This plate closes the rear of a heated vacuum chamber. Positions are in mm from its middle, seen from behind (right, up).

- The chamber's 4 mm shell, 510 × 528 outside with corners of radius 12, ends on its front face.
- The atmosphere presses on it with 0.1 MPa. Two stiffeners, 50 wide, cross its rear face at heights of ±95.
- The pumping elbow enters at (231, 223) and a probe's well at (233, 57), each with a spigot of 11.8.
- Clips for the heater leads stand on ceramic posts with M4 bolts at (−232, 276), (−135, ±276), (0, ±276), (135, ±276), (232, ±276) and (267, −232).
- The chamber slides into a lining that leaves 296 to each side of the middle, and 305 up and down.
- It runs at about 255 °C, and may pass 340 °C while heating up. Inside are water and alcohol vapour.
- 600 a year.

Between the stiffeners 190 − 50 = 140 mm of plate is free. At 4 mm thick a clamped strip bears 0.1 × 140² / (2 × 4²) = 61 MPa, against a hot yield of about 130 MPa for 316L. At 3 mm it would be 109 MPa, which leaves little for holes and weld ends. 316L also resists the vapours and welds to the shell.

The outline follows the shell: 510 × 528 mm with 12 mm corners. The lead clips' threads go right through the plate, so they must lie outside the vacuum. Ten rounded ears, 20 mm wide, carry them 12 mm beyond the edge. The ears end 277 mm from the middle sideways and 286 mm up and down, inside the lining.

Laser cutting makes the outline with its ears and the two 12 mm holes in one pass, and the ears are then drilled and tapped M4. The 12 mm holes leave 0.1 mm round the spigots for welding.

The part in OpenSCAD (millimetres):

```openscad
// Chamber back, drawn as seen from the front: +x is to the left seen from behind.
// The rear face lies on z = 0, and the shell ends on z = WALL.

$fn = 96;

eps = 0.01;

AXIS_X = 339;  // axis of chamber and door
AXIS_Z = 427;
CHAMBER_W = 502;
CHAMBER_H = 520;
WALL = 4;
CORNER = 8;
OUTER_W = CHAMBER_W + 2 * WALL;
OUTER_H = CHAMBER_H + 2 * WALL;
PROBE_X = 572;
PROBE_Z = 484;
WALL_HOLE = 12;
EAR_D = 20;
EAR_OUT = 12;
EAR_PITCH = 135;
LAST_EAR = 232;
EARS = [  // place and heading, seen from behind
    [-LAST_EAR, OUTER_H / 2 + EAR_OUT, 0],
    [OUTER_W / 2 + EAR_OUT, -LAST_EAR, -90],
    for (u = [-EAR_PITCH, 0, EAR_PITCH, LAST_EAR], s = [1, -1])
        [u, s * (OUTER_H / 2 + EAR_OUT), 90 - 90 * s]
];
MANIFOLD_Z = 650;
ELBOW_X = 570;

module rounded_rectangle(w, h, r) {
    offset(r = r)
        square([w - 2 * r, h - 2 * r], center = true);
}

// Ear with its round end at the origin, running back into the plate along -y.
module ear() {
    hull()
        for (y = [0, -2 * EAR_OUT])
            translate([0, y])
                circle(d = EAR_D);
}

// Holes along z, from z0 to z1.
module holes(d, z0, z1, at = [[0, 0]]) {
    for (p = at)
        translate([p[0], p[1], z0 - eps])
            cylinder(d = d, h = z1 - z0 + 2 * eps);
}

module back() {
    difference() {
        linear_extrude(height = WALL)
            union() {
                rounded_rectangle(OUTER_W, OUTER_H, CORNER + WALL);
                for (e = EARS)
                    translate([-e[0], e[1]])
                        rotate(-e[2])
                            ear();
            }
        holes(4, 0, WALL, [for (e = EARS) [-e[0], e[1]]]);
        holes(WALL_HOLE, 0, WALL, [
            [AXIS_X - ELBOW_X, MANIFOLD_Z - AXIS_Z],  // pumping outlet
            [AXIS_X - PROBE_X, PROBE_Z - AXIS_Z]      // probe's well
        ]);
    }
}

back();
```
